- The moving part of a pressure reducing valve: it throttles the supply, then spills excess outlet pressure to tank.
- Datum: middle of its 8 mm honed bore, which runs from -15.5 to 15.5. Supply (315 bar, 30 l/min) enters near -2. The outlet gallery spans 4.5 to 12.5. The tank chamber lies beyond -15.5, the sensing chamber beyond 15.5.
- At rest its head touches a stop at 23.5, in a 12 mm pocket that starts at 17. It moves toward minus: supply shut after 1.1 mm, outlet open to tank 0.5 mm later, stopped by the bore's end face at 2.5.
- A 6 mm ball, centred at -21.6 at rest, pushes the tail with up to 850 N.
- Outlet pressure must reach the head only through an M5 jet screw, 6.5 long with a 3.9 × 2.5 dog point that seats tight. It is fitted from the head.
- Oil filtered to 20 µm. 5,000 a year.

Each edge follows from the bore. The waist ends at 5.6, which is 1.1 mm past the gallery edge, and the spill groove starts at -13.9, so it comes out after 1.6 mm. The collar face at 18 gives the 2.5 mm stroke.

42CrMo4 is turned, hardened on the lands and ground to 7.99, while the head stays soft for the M5 thread. An undercut at the collar lets the wheel run out, and narrow grooves even out the pressure round the lands.

A 3.2 mm hollow carries outlet pressure both ways. It stops at -15, which leaves 2.4 mm of steel before the tail's 90° ball mouth. The 5.2 waist keeps a 1 mm wall round the hollow and 29 mm² for the flow, or 17 m/s. A 1.5 mm cross hole in the head lets pressure out while the head rests on its stop.

The model, in build123d:

```python
"""Spool."""

from math import radians, tan
from build123d import *

POINT = 118
FLOOR = 15.5
BORE = 8
GALLERY = (4.5, 12.5)
SPOOL_D, STROKE, OPENING, LAP = BORE - 0.01, 2.5, 1.1, 0.5  # the inlet shuts after OPENING, the relief opens LAP later
WAIST_D, WAIST = 5.2, (-4.5, GALLERY[0] + OPENING)
SPILL_D, SPILL_W, SPILL_AT = 6, 3, OPENING + LAP - FLOOR  # relief groove, which opens all round into the tank chamber
COLLAR_D, COLLAR, COLLAR_L = 11, FLOOR + STROKE, 2
PIP_D, SPOOL_END = 8, COLLAR + 5.5
LAND_END, TAIL_D, TAIL_END, MOUTH_D = -17, 6.8, -20, 5.2  # the 90 degree mouth takes the 6 mm ball
HOLLOW_D, HOLLOW_END = 3.2, -15  # leads outlet pressure to the relief groove and to the orifice
WELL_D, WELL_FLOOR = 5.5, SPOOL_END - 3  # above the orifice
CROSS_HOLES = [(2.5, SPILL_AT + SPILL_W / 2), (2.5, 10), (1.5, WELL_FLOOR + 1.25)]  # in groove, gallery and well, as (diameter, z)
BALANCE_D, BALANCE_W, BALANCE_AT = 7.4, 0.6, (-9.2, -6.8, 14.5)  # balancing grooves
UNDERCUT_W = 1  # for the wheel at the collar
ORIFICE_D = 5
ORIFICE_L = 6.5
ORIFICE_CORE = 4.2
ORIFICE_TAPPED = 5.25
SPOOL_LINE = [(TAIL_D - 0.6, TAIL_END), (TAIL_D, TAIL_END + 0.3), (TAIL_D, LAND_END), (SPOOL_D - 0.6, LAND_END),
              (SPOOL_D, LAND_END + 0.8), (SPOOL_D, COLLAR), (COLLAR_D - 0.6, COLLAR), (COLLAR_D, COLLAR + 0.3)]
SPOOL_HEAD = [(PIP_D - 0.4, SPOOL_END), (PIP_D, SPOOL_END - 0.2), (PIP_D, COLLAR + COLLAR_L),
              (COLLAR_D - 0.6, COLLAR + COLLAR_L), (COLLAR_D, COLLAR + COLLAR_L - 0.3)]


def turned(outline):
    """An outline revolved about Z, solid to the axis."""
    with BuildPart() as solid:
        with BuildSketch(Plane.XZ):
            Polygon((0, outline[0][1]), *[(d / 2, z) for d, z in outline], (0, outline[-1][1]), align=None)
        revolve(axis=Axis.Z)
    return solid.part


def sleeve(inner, outer, z, length):
    with BuildPart() as solid:
        with BuildSketch(Plane.XY.offset(z)):
            Circle(outer / 2)
            Circle(inner / 2, mode=Mode.SUBTRACT)
        extrude(amount=length)
    return solid.part


def point_length(d):
    return d / 2 / tan(radians(POINT / 2))


def drilled(at, along, d, depth):
    """What a twist drill takes out, depth to its tip."""
    return Plane(at, z_dir=along).location * turned([(d, -d), (d, depth - point_length(d)), (0, depth)])


with BuildPart() as spool:
    add(turned(SPOOL_LINE + SPOOL_HEAD[::-1]))
    add(sleeve(WAIST_D, COLLAR_D, WAIST[0], WAIST[1] - WAIST[0]), mode=Mode.SUBTRACT)
    add(sleeve(SPILL_D, COLLAR_D, SPILL_AT, SPILL_W), mode=Mode.SUBTRACT)
    add(sleeve(BALANCE_D, COLLAR_D, COLLAR - UNDERCUT_W, UNDERCUT_W), mode=Mode.SUBTRACT)
    with Locations(*[(0, 0, z) for z in BALANCE_AT]):
        add(sleeve(BALANCE_D, COLLAR_D, 0, BALANCE_W), mode=Mode.SUBTRACT)
    add(turned([(MOUTH_D, TAIL_END), (0, TAIL_END + MOUTH_D / 2)]), mode=Mode.SUBTRACT)
    add(drilled((0, 0, SPOOL_END), (0, 0, -1), HOLLOW_D, SPOOL_END - HOLLOW_END), mode=Mode.SUBTRACT)
    add(turned([(WELL_D, SPOOL_END), (WELL_D, WELL_FLOOR)]), mode=Mode.SUBTRACT)
    with Locations((0, 0, WELL_FLOOR)):
        CounterBoreHole(ORIFICE_CORE / 2, ORIFICE_D / 2, ORIFICE_TAPPED, ORIFICE_L)
    for d, z in CROSS_HOLES:
        with Locations(Pos(0, 0, z) * Rot(90, 0, 0)):
            Hole(d / 2)

result = spool.part
```
